At the tail of our quadcopter the battery lead comes out between two standoffs and can wander toward the propellers. Each standoff gets a guard that keeps the lead in the middle and softens tail-first knocks.

Take one standoff's axis as datum, at the upper face of the plate it stands on. It is knurled, 5 mm across and 25 mm tall; the other stands 21.5 mm to the side. The plate is 2 mm thick and ends 4.5 mm behind the axis. The lead, about 8 mm wide, drops behind that edge toward a battery whose top is 12 mm below the datum. The guard goes on from above before the roof does, and should need no screw. Both sides take the same piece: 800 a year.

With no screw allowed, the guard has to grip the standoff, so it is moulded in TPU with a collar bored 4.75 mm for the 5 mm knurl. A lead-in below helps it start.

A flat ear, 2 mm thick, runs back from the collar about 14 mm behind the axis and hangs behind the plate beside the lead. It stops short of the battery. A small heel rests on the plate and sets the height, and the ear, turned slightly inward, passes the plate's edge with about 0.3 mm to spare. With 8.2 mm collars on standoffs 21.5 mm apart, 13.3 mm stays open for the 8 mm lead.

The piece is symmetrical about the ear's middle plane, so one mould serves both sides and parts along that plane. The collar's grip keeps it from turning. A hard knock may swing it until the ear meets the plate's edge, and it is turned back by hand.

The model, in build123d:

```python
"""Rear guard."""

from build123d import *

POST_X = 26.5
MID_END = 31
STANDOFF_D = 5
COLLAR_D, COLLAR_EDGE = 8.2, 0.5
COLLAR_BORE, LEAD_IN = STANDOFF_D - 0.25, 0.4  # grips the knurl
GUARD_LIFT, GUARD_COLLAR_H = 1.4, 6.2
GUARD_T = 2
GUARD_EDGE_R = 0.4
GUARD_TOP = GUARD_LIFT + GUARD_COLLAR_H
GUARD_HEEL, GUARD_FRONT = -3, POST_X - MID_END - 0.4  # the heel stands on the plate
GUARD_EAR = [(GUARD_HEEL, GUARD_TOP - 0.1, 0.6), (-9.4, GUARD_TOP - 0.1, 5), (-14.3, 0, 12), (-13.6, -9.6, 4), (GUARD_FRONT, -7.5, 3), (GUARD_FRONT, 0, 0.2), (GUARD_HEEL, 0, 0.6)]
UP = (Align.CENTER, Align.CENTER, Align.MIN)


def rounded(corners):
    """A polygon with each corner (x, y, radius) rounded."""
    with BuildSketch(mode=Mode.PRIVATE) as outline:
        with BuildLine():
            FilletPolyline([(x, y) for x, y, _ in corners], radius=[r for _, _, r in corners], close=True)
        make_face()
    face = outline.face()
    return face if face.normal_at().Z > 0 else -face


def collar(height):
    """A collar before its bore."""
    with BuildPart(mode=Mode.PRIVATE) as ring:
        Cylinder(COLLAR_D / 2, height, align=UP)
        fillet(ring.edges().filter_by(GeomType.CIRCLE), COLLAR_EDGE)
    return ring.part


def collar_bore(height):
    """The bore for a standoff, with a lead-in below."""
    r = COLLAR_BORE / 2
    with BuildPart(mode=Mode.PRIVATE) as bore:
        with BuildSketch(Plane.XZ):
            Polygon((0, 0), (r + LEAD_IN, 0), (r, LEAD_IN), (r, height), (0, height), align=None)
        revolve(axis=Axis.Z)
    return bore.part


with BuildPart() as guard:
    # The ear hangs behind the mid plate, beside the battery lead
    extrude(Plane.XZ * rounded(GUARD_EAR), GUARD_T / 2, both=True)
    fillet(guard.faces().filter_by(Axis.Y).edges(), GUARD_EDGE_R)
    with Locations((0, 0, GUARD_LIFT)):
        add(collar(GUARD_COLLAR_H))
        add(collar_bore(GUARD_COLLAR_H), mode=Mode.SUBTRACT)

result = guard.part
```
